This flange joins a steered sleeve to the tool nose under it. Datum: its lower face on the axis; heights up, angles from x.
- Sleeve: 70 across, lower end at 41; five M8 on circle 53 at 0, 120, 180, 240, 300 degrees, put in from below; 6 mm dowel at 270. A 28 mm shaft passes through.
- Nose: pilot 80, 19 high; six M6 on circle 138 from 0 degrees, dowel at 30.
- Cylinder bracket: lies at 57, 128 across; M8 on circle 104 at 30, 90, 270, 330 degrees.
- Splash plate: upright at x 103, two M4 at y ±15, height 6.
- Earth screw M5 at radius 92, 150 degrees.
- Free places on the disc: two holes for M6 screws from above at radius 92, 105 and 285 degrees, with counterbores 11 across and 4 deep; a notch in the lower face at 270 degrees, 22 wide and 3 deep, from 80 off the axis to the rim.

A drum of bore 215 must lift over it. Loads: 100 N m; 500 N sideways, 45 below; 880 N between bracket and nose, 148 off the axis (a 40 mm piston at 7 bar); 400 N hung from the nose. 150 a year.

Sleeve and nose meet here from opposite sides, so the flange is turned from C45 bar with a recess in each end and a 12 mm web between them. The upper recess is 70 across and 16 deep; the lower one is 80.

The web starts at 29. The nose's pilot ends at 19, and the 10 mm between them hold the 8 mm heads of the M8 screws. Five of these at about 17 kN, with a friction of 0.12 at 26.5 mm radius, hold 270 N m against the 100 needed. The dowel's hole in the web is blind, so the pin can't drop out.

A hub of 152 gives the nose's screws their metal, and a 128 seat on top takes the bracket. At the bottom a thin disc, 212 across and 12 thick, carries earth screw and splash plate; a flat at x 103 is milled for the plate. The drum passes the disc with 1.5 mm all round.

The part in CadQuery (millimetres):

```python
"""Coupling flange."""

import math
import cadquery as cq


def polar(radius, *angles):
    return [(radius * math.cos(math.radians(a)), radius * math.sin(math.radians(a))) for a in angles]


def ring_of(radius, count, first=0):
    return polar(radius, *[first + k * 360 / count for k in range(count)])


EDGE = 0.5
PITCH = {4: 0.7, 6: 1, 8: 1.25}
CORE = {4: 3.3, 6: 5, 8: 6.8}
CLEAR = {6: 6.6, 8: 9}
CBORE = 11
DOWEL, DOWEL_L = 6, 16
COUPLING_H = 57
DEEP = {4: 9, 6: 18, 8: 18}  # depth of blind threads
SOCKET_DEEP = 16
TAIL_D = 70
SLEEVE_BORE = 36
DUCT_R = 26.5
TAIL_SCREWS = polar(DUCT_R, 0, 120, 180, 240, 300)
TAIL_DOWEL = polar(DUCT_R, 270)
COUPLING_D = 212
COUPLING_T = 12
HUB_D = 152
HUB_H = 49
SEAT_D = 128
PILOT_D = 80
WEB_AT = 29
COUPLING_FLAT = 103
COUPLING_OUT = [
    (COUPLING_D / 2 - EDGE, 0),
    (COUPLING_D / 2, EDGE),
    (COUPLING_D / 2, COUPLING_T - EDGE),
    (COUPLING_D / 2 - EDGE, COUPLING_T),
    (HUB_D / 2, COUPLING_T),
    (HUB_D / 2, HUB_H - EDGE),
    (HUB_D / 2 - EDGE, HUB_H),
    (SEAT_D / 2, HUB_H),
    (SEAT_D / 2, COUPLING_H - EDGE),
    (SEAT_D / 2 - EDGE, COUPLING_H),
]
SOCKET_AT = COUPLING_H - SOCKET_DEEP
COUPLING_IN = [
    (PILOT_D / 2 + EDGE, 0),
    (PILOT_D / 2, EDGE),
    (PILOT_D / 2, WEB_AT),
    (SLEEVE_BORE / 2 + EDGE, WEB_AT),
    (SLEEVE_BORE / 2, WEB_AT + EDGE),
    (SLEEVE_BORE / 2, SOCKET_AT - EDGE),
    (SLEEVE_BORE / 2 + EDGE, SOCKET_AT),
    (TAIL_D / 2, SOCKET_AT),
    (TAIL_D / 2, COUPLING_H - EDGE),
    (TAIL_D / 2 + EDGE, COUPLING_H),
]
COUPLING_HOLES, COUPLING_SEAT, NOTCH_R, NOTCH = ring_of(92, 2, 105), 4, 6, (22, 3, 80)  # notch: width, depth, from
BRACKET_SCREWS, HEAD_EARTH = polar(52, 30, 90, 270, 330), polar(92, 150)
NOSE_SCREWS = ring_of(69, 6)
NOSE_DOWEL = polar(69, 30)
SPLASH_SCREWS = [(y, COUPLING_T / 2) for y in (-15, 15)]


def level(z):
    return cq.Workplane("XY", origin=(0, 0, z))


def holes(plane, points, d, depth):
    """Drills along the plane's normal, or against it where the depth is negative."""
    return plane.pushPoints(points).circle(d / 2).extrude(depth)


def tapped(plane, points, size, way):
    thread = holes(plane, points, size, way * DEEP[size])
    return thread.union(holes(plane, points, CORE[size], way * (DEEP[size] + 3 * PITCH[size])))


flat = cq.Workplane("YZ", origin=(COUPLING_FLAT, 0, 0))

notch = (
    cq.Workplane("XY")
    .center(0, -NOTCH[2] - 20)
    .rect(NOTCH[0], 40)
    .extrude(NOTCH[1])
    .edges("|Z")
    .fillet(NOTCH_R)
)

flange = (
    cq.Workplane("XZ")
    .polyline(COUPLING_OUT + COUPLING_IN[::-1])
    .close()
    .revolve(360, (0, 0, 0), (0, 1, 0))
    .cut(flat.rect(2 * COUPLING_D, 2 * COUPLING_D).extrude(COUPLING_D))
    .cut(notch)
    .cut(holes(level(COUPLING_T), COUPLING_HOLES, CLEAR[6], -COUPLING_T))
    .cut(holes(level(COUPLING_T), COUPLING_HOLES, CBORE, -COUPLING_SEAT))
    .cut(holes(level(WEB_AT), TAIL_SCREWS, CLEAR[8], SOCKET_AT - WEB_AT))
    .cut(holes(level(SOCKET_AT), TAIL_DOWEL, DOWEL, -(DOWEL_L / 2 + 1)))  # blind, so that the pin can't drop
    .cut(tapped(level(COUPLING_H), BRACKET_SCREWS, 8, -1))
    .cut(tapped(level(0), NOSE_SCREWS, 6, 1))
    .cut(holes(level(0), NOSE_DOWEL, DOWEL, DOWEL_L / 2))
    .cut(holes(level(0), HEAD_EARTH, 5, COUPLING_T))
    .cut(tapped(cq.Workplane("YZ", origin=(COUPLING_FLAT, 0, 0)), SPLASH_SCREWS, 4, -1))
)

result = flange
```
